Each side of the elbow has a tapered roller bearing in an open 80 mm bore in the aluminium lower arm. We need something to close that bore from outside, keep grinding dust out and grease in, and let a technician grease the bearing with an ordinary M6 nipple, with nothing removed.

From the arm's machined outer face inward: the pivot's head, 59 mm in diameter, turns 2 mm below it, and the bearing's rollers and inner ring start 7 mm below. The face has six M5 threads, 12 deep, on a 96 mm circle. The bearing is already held and adjusted by other parts, so there is no load beyond grease pressure. Two per robot, 60 a year.

With no load to carry, this is a light round lid, turned from 6061 bar and drilled. At 60 a year a turned piece needs no tooling.

The disc is 112 mm across and 4 thick, which leaves 8 mm from the 96 mm screw circle to the rim. Six clearance holes take M5 screws.

A ring-shaped spigot of 79.9 mm centres it in the 80 mm bore and closes the path for dust. It goes 6 mm deep, so 1 mm stays free before the rollers. It is hollow to 69.9 mm, which clears the 59 mm pivot head by more than 5 mm all round.

The middle is tapped M6 right through for the nipple. Grease arrives in the space over the pivot's head and from there reaches the rollers.

The model, in build123d:

```python
"""Elbow cap."""

import math
from build123d import *

def circle_of(pcd, count, start=0):
    """Points evenly spaced on a pitch circle."""
    return [polar(pcd / 2, start + 360 * k / count) for k in range(count)]


def polar(radius, angle):
    return (radius * math.cos(math.radians(angle)), radius * math.sin(math.radians(angle)))


CLEARANCE = {3: 3.4, 4: 4.5, 5: 5.5, 6: 6.6, 8: 9, 10: 11, 12: 13.5, 16: 17.5}
LEAD_IN = 0.5
NIPPLE_THREAD = 6
ELBOW_BEARING = (50, 80, 20)
ELBOW_CAP_D, ELBOW_CAP, ELBOW_CAP_SCREWS = 112, 4, circle_of(96, 6)
HIGH = (Align.CENTER, Align.CENTER, Align.MAX)
FLIP = Rot(180, 0, 0)


def spots(pattern, z=0, down=False, frame=Location()):
    """A place at each point of a pattern, looking up or down."""
    return [frame * Pos(x, y, z) * (FLIP if down else Location()) for x, y in pattern]


def section(*corners):
    """Half the section of a round piece from corners (diameter, z); a third number chamfers the corner, or rounds it if negative."""
    points = [Vector(c[0] / 2, 0, c[1]) for c in corners]
    outline, rounds = [], []
    for k, (point, corner) in enumerate(zip(points, corners)):
        size = corner[2] if len(corner) > 2 else 0
        if size > 0:
            outline += [point + (other - point).normalized() * size for other in (points[k - 1], points[(k + 1) % len(points)])]
        else:
            outline.append(point)
            rounds += [(point, -size)] * (size < 0)
    face = Face(Wire.make_polygon(outline))
    for point, radius in rounds:
        face = face.fillet_2d(radius, [face.vertices().sort_by_distance(point)[0]])
    return face


def bore(d, depth):
    Cylinder(d / 2, depth, align=HIGH, mode=Mode.SUBTRACT)


ELBOW_CAP_DEPTH = 6  # its spigot stops short of the rollers

d, depth = ELBOW_BEARING[1] - 0.1, ELBOW_CAP_DEPTH
with BuildPart() as cap:
    revolve(section((0, 0), (d - 10, 0), (d - 10, -depth), (d, -depth, LEAD_IN), (d, 0), (ELBOW_CAP_D, 0), (ELBOW_CAP_D, ELBOW_CAP, 1), (0, ELBOW_CAP)), Axis.Z)
    with Locations(spots(ELBOW_CAP_SCREWS, ELBOW_CAP)):
        bore(CLEARANCE[5], ELBOW_CAP)
    with Locations((0, 0, ELBOW_CAP)):
        bore(NIPPLE_THREAD, ELBOW_CAP)

result = cap.part
```
